Yearly need: 200,000. This is a compound gear in the middle of a mini servo's train, loose on a fixed pin of 1.0 mm. Measure heights in mm from its lower face.

It rests on a boss 2.4 across that rises to 0.6; a cover above leaves room up to 3.7. Both neighbours turn on one axis, 6.45 mm away:
- below, a 9-tooth acetal pinion drives it (module 0.3, 25°, shift +0.7, tip 3.58 across, from −0.4 to 1.6), to be reduced 34:9;
- above, it drives a 35-tooth steel wheel (module 0.3, 25°, shift −0.45, from 1.6 to 2.7) at 35:8.

When a front wheel hits a kerb, the steel wheel's teeth push with 19 N. Speed reaches 1,670 rpm, in grease.

Start with the 19 N. On a 1.1 mm face at module 0.3, with a form factor of 0.4, it gives 19 / (1.1 × 0.3 × 0.4) = 144 MPa at the root. That is twice what acetal bears and easy for hardened stainless 420.

The 8-tooth pinion rises straight from the wheel, so a hob would have no run-out. Metal injection moulding forms both in one shot, and hardening to 48 HRC protects the flanks.

The wheel has 34 teeth and is 1.2 mm wide, which leaves 0.4 mm under the steel wheel. The pinion runs up to 3.45 mm, for 0.25 mm of end play. Its +0.45 shift thickens the teeth; 0.38 mm of steel remains between root and bore.

The lower face has a recess for the boss, and round it a ring-shaped hollow 0.4 mm deep. The hollow keeps the gate's mark below the face. The bore has 0.04 mm of play.

The model, in FreeCAD:

```python
"""Second gear."""

import math
import FreeCAD as App
import Part
from FreeCAD import Vector

LEAD_IN, INSIDE_R = 0.3, 0.2
STAGES = [(0.3, 8, 33), (0.3, 9, 34), (0.3, 8, 35), (0.4, 7, 26)]
PRESSURE_ANGLE = 25
SHIFTS = [0.4, 0.7, 0.45, 0.5]  # thicken the pinions' teeth and thin the wheels'
PINION_TIPS, WHEEL_TIPS = [1.25, 1.47, 1.28, 1.28], [0.75, 0.55, 0.75, 0.65]  # addenda, in modules
BACKLASH, TIP_ROOM = 0.18, 0.25  # in modules: every mesh runs from 0.06 under its centre distance to 0.11 over it
SIDE_PIN_D = 1.0
PIN_PLAY = 0.04
FACES = [0.8, 1.2, 1.1, 2.5]  # widths of the four wheels
GEAR2_Z = 21.15
GEAR2_TOP = 24.6
SIDE_SEAT_D, SIDE_SEAT_Z = 2.4, 21.75  # boss of the side pin, inside the second gear
WEB_D = 7.6
WEB_HUB_D = 3.8
WEB_SINK = 0.4


def tan(angle):
    return math.tan(math.radians(angle))


def turned(points):
    """A solid of revolution about the Z axis, from (radius, z) points; a third number rounds that corner."""
    profile = Part.makePolygon([Vector(p[0], 0, p[1]) for p in points + points[:1]])
    body = Part.Face(profile).revolve(Vector(0, 0, 0), Vector(0, 0, 1), 360)
    for r, z, corner in (p for p in points if len(p) == 3 and p[2]):
        edges = [e for e in body.Edges if isinstance(e.Curve, Part.Circle)
                 and abs(e.Curve.Radius - r) < 1e-5 and abs(e.Curve.Center.z - z) < 1e-5]
        body = body.makeFillet(corner, edges)
    return body


def seat(d, mouth, floor, taper=0.0, lead_in=LEAD_IN, corner=0.0):
    """A blind bore with a lead-in at its mouth; d holds at the floor."""
    way = math.copysign(1, floor - mouth)
    r = d / 2 + abs(floor - mouth) * tan(taper)
    return turned([(0, mouth), (r + lead_in, mouth), (r, mouth + way * lead_in), (d / 2, floor, corner), (0, floor)])


def toothed(module, teeth, shift, addendum, dedendum, phase, z):
    """An involute outline with round roots; a tooth points along phase."""
    alpha = math.radians(PRESSURE_ANGLE)
    pitch_r, step = module * teeth / 2, 360 / teeth
    base_r, tip_r, root_r = pitch_r * math.cos(alpha), pitch_r + module * addendum, pitch_r - module * dedendum
    thickness = math.pi / 2 + 2 * shift * math.tan(alpha) - BACKLASH / 2

    def half_angle(r):
        roll = math.acos(min(base_r / r, 1))
        return math.degrees(thickness / teeth + math.tan(alpha) - alpha - math.tan(roll) + roll)

    def at(r, angle):
        return Vector(r * math.cos(math.radians(angle)), r * math.sin(math.radians(angle)), z)

    def spline(points):
        curve = Part.BSplineCurve()
        curve.interpolate(points)
        return curve.toShape()

    foot_r = root_r + 0.2 * module
    radii = [foot_r + (tip_r - foot_r) * k / 6 for k in range(7)]
    edges = []
    for a in (phase + k * step for k in range(teeth)):
        rising, falling = [at(r, a - half_angle(r)) for r in radii], [at(r, a + half_angle(r)) for r in reversed(radii)]
        edges += [
            spline(rising),
            Part.Arc(rising[-1], at(tip_r, a), falling[0]).toShape(),
            spline(falling),
            Part.Arc(falling[-1], at(root_r, a + step / 2), at(foot_r, a + step - half_angle(foot_r))).toShape(),
        ]
    return Part.Face(Part.Wire(edges))


def pinion(stage, toward, low, high):
    """A stage's pinion, with a tooth toward its wheel; the teeth's upper ends are chamfered, to lead that wheel in."""
    module, teeth, _ = STAGES[stage]
    tip = module * (teeth / 2 + PINION_TIPS[stage])
    outline = toothed(module, teeth, SHIFTS[stage], PINION_TIPS[stage], WHEEL_TIPS[stage] + TIP_ROOM, toward, low)
    body = outline.extrude(Vector(0, 0, high - low))
    return body.cut(turned([(tip - LEAD_IN, high), (tip + LEAD_IN, high - LEAD_IN), (tip + LEAD_IN, high)]))


def wheel(stage, toward):
    """A stage's wheel, with a gap toward its pinion."""
    module, _, teeth = STAGES[stage]
    return toothed(module, teeth, -SHIFTS[stage], WHEEL_TIPS[stage], PINION_TIPS[stage] + TIP_ROOM, toward + 180 / teeth, 0.0)


def web_hollow():
    """The ring that is sunk into the underside of a steel wheel."""
    outer, inner = WEB_D / 2, WEB_HUB_D / 2
    return turned([(inner, 0), (outer, 0), (outer - 0.1, WEB_SINK, INSIDE_R), (inner + 0.1, WEB_SINK, INSIDE_R)])


height, thrust = GEAR2_TOP - GEAR2_Z, SIDE_SEAT_Z - GEAR2_Z
gear = wheel(1, 180).extrude(Vector(0, 0, FACES[1]))
gear = gear.fuse(pinion(2, 180, FACES[1], height)).removeSplitter()
gear = gear.cut(web_hollow())
gear = gear.cut(seat(SIDE_SEAT_D + 0.3, 0, thrust, taper=3, lead_in=0.05, corner=INSIDE_R / 2))
gear = gear.cut(seat(SIDE_PIN_D + PIN_PLAY, thrust, height))

result = gear
Part.show(result)
```
